On a spraying drone, the battery's socket stands up through a lid that shuts the electronics bay. The joint between them has to be sealed.

- The socket's body is 80 x 21 mm with 3 mm corners. The lid's opening is 0.5 mm larger all round.
- Under the lid, the socket has a flange that reaches 4 mm beyond its body on every side.
- The flange's face lies 1.0 mm below the flat underside of the lid. Both heights can vary by a few tenths.
- The lid is thin plastic and must not be bowed upward.
- Keep out pesticide spray, dust and hose water, outdoors, for years.
- 30,000 a year.

The gap is 1.0 mm and varies by tenths, so the seal must be soft and thicker than the gap. I take closed-cell EPDM foam, 1.5 mm thick. It is squeezed by a third, still touches if the gap opens a little, and hardly pushes on the lid. Closed cells don't soak up the spray.

The shape is a plain frame: 80 x 21 mm inside, to fit round the socket's body, and 4 mm wide, to cover the whole flange. The lid's opening takes 0.5 mm of that, which leaves 3.5 mm of sealing width. The outside corners follow at 7 mm radius, so the width stays even.

A flat outline of one thickness is die-cut from sheet, which needs only a cheap knife tool.

CAD program (OpenSCAD, mm):

```openscad
// Socket gasket.

$fn = 96;

SOCKET_BODY = [-40, 40, 25, 46];  // x0, x1, y0, y1
corner = 3;
grow = 4;
thickness = 1.5;
eps = 0.01;

// A rectangle [x0, x1, y0, y1] with corners of radius r, grown outward.
module outline(rect, r, grow = 0) {
    offset(r = r + grow)
        translate([rect[0] + r, rect[2] + r])
            square([rect[1] - rect[0] - 2 * r, rect[3] - rect[2] - 2 * r]);
}

module gasket() {
    difference() {
        linear_extrude(thickness)
            outline(SOCKET_BODY, corner, grow);
        translate([0, 0, -eps])
            linear_extrude(thickness + 2 * eps)
                outline(SOCKET_BODY, corner);
    }
}

gasket();
```
